A battery pack of two round cells, 18.8 mm across and side by side at 18.8 mm pitch, lies between two plastic walls in a small robot. The pack is 51 mm long, give or take a few tenths, and about 1.4 mm is free at each end. Something must fill that gap, keep the 68 g pack from rattling when the robot is knocked, and cover the cells' ends. It has to stay on the pack while that is slid in sideways to its length, past a short lead-in on the walls. Two go into each robot, 6,000 a year.

The gap varies with the pack, so a hard spacer would be loose or jam. I use foam 2 mm thick: squeezed by 0.6 mm into the 1.4 mm gap, it still presses when the pack is a few tenths short, and still gives when it is long. It is die-cut from sheet and stuck to the pack. The outline follows the two cells, 37.6 mm long and 18.6 mm high, with corners of 9 mm radius. Square corners would stand out past the round cells, unsupported, and could fold over as the pack slides in. One piece covers both cell ends, and the same piece fits either end of the pack.

CAD program (CadQuery, mm):

```python
"""Battery insulator."""

import cadquery as cq

CELL_D = 18.8
CELL_X = (-10.4, 8.4)
INSULATOR = (CELL_X[1] - CELL_X[0] + CELL_D, CELL_D - 0.2, 2.0)  # foam end pads, squeezed by 0.6: they take up the pack's scatter

result = (
    cq.Workplane("XY")
    .rect(*INSULATOR[:2])
    .extrude(INSULATOR[2])
    .edges("|Z")
    .fillet(INSULATOR[1] / 2 - 0.3)
)
```
